- Locks a dividing head's crank by dropping into a hole in a fixed plate, thousands of times a year.
- Heights are from the plate's face.
- Plate: holes 3 in diameter, 4.5 deep, on radii from 26 to 46.
- Pointers on the plate rise to 5, and the lifted pin must pass over them.
- Guide sleeve: mouth at 9, bore 9 in diameter up to 60, then a 5.2 hole through a wall to 65.
- Spring inside the sleeve: 8.6 outside, 7.0 inside diameter, 35 long with the pin seated; 8 N seated and 15 N after 10 mm of lift.
- Handle: stem bore 5, its floor at 85; a 3 mm cross pin at 81.
- A hand may lean on the crank with 2 N m while the pin is in.
- Yearly need 1,500.

On the innermost circle 2 N m becomes 2 / 0.026 = 77 N across the tip. The tip is 2.96 mm in diameter and stays thin for only 2 mm above the plate. It bends with 77 x 3.75 = 290 N mm, or about 113 MPa. C45, turned, hardened and ground, takes that and the wear.

The tip enters by 3.5 mm and stops 1 mm short of the hole's floor. A 7 mm cone widens it toward the piston, which is 8.96 mm in diameter and 16 mm long, for a steady guide.

Behind the piston a 6.6 mm length keeps the spring straight. It ends 10 mm short of the sleeve's wall and so stops the lift there. The tip then stands 6.5 mm above the plate, 1.5 mm over the pointers.

The stem, 4.96 mm, runs on through the wall to the handle, with a 3 mm cross hole.

The model, in OpenSCAD:

```openscad
// Plunger pin. z = 0 is where the piston leaves the sleeve.

$fn = 96;

RUN = 0.04;
EDGE = 0.5;
PLATE_T = 7;
PLATE_X = 56;
PLATE_FACE = PLATE_X + PLATE_T;
HOLE_D = 3;
SLEEVE_X = 72;
SLEEVE_L = 56;
SLEEVE_WALL = 5;
PISTON_D = 9;
PISTON_L = 16;
GUIDE_D = 6.6;
STEM_D = 5;
PIN_ENTRY = 3.5;
PIN_CONE = 7;
PULL = 10;
PIN_X = PLATE_FACE - PIN_ENTRY;
SPRING_L = SLEEVE_L - SLEEVE_WALL - PISTON_L;
CROSS_PIN_X = 144;
CROSS_PIN_D = 3;
STEM_END = 147.5;

module pin() {
    tip_r = (HOLE_D - RUN) / 2;
    piston_r = (PISTON_D - RUN) / 2;
    guide_r = GUIDE_D / 2;
    stem_r = (STEM_D - RUN) / 2;
    tip_z = PIN_X - SLEEVE_X;
    guide_z = PISTON_L + SPRING_L - PULL;
    stem_z = STEM_END - SLEEVE_X;

    difference() {
        rotate_extrude()
            polygon([
                [0, tip_z],
                [tip_r - EDGE, tip_z],
                [tip_r, tip_z + EDGE],
                [tip_r, -PIN_CONE],
                [(PISTON_D - EDGE) / 2, 0],
                [piston_r, 0],
                [piston_r, PISTON_L],
                [guide_r, PISTON_L],
                [guide_r, guide_z],
                [stem_r, guide_z],
                [stem_r, stem_z - EDGE],
                [stem_r - EDGE, stem_z],
                [0, stem_z]
            ]);

        // cross pin hole
        translate([0, 0, CROSS_PIN_X - SLEEVE_X])
            rotate([90, 0, 90])
                cylinder(d = CROSS_PIN_D, h = 2 * STEM_D, center = true);
    }
}

pin();
```
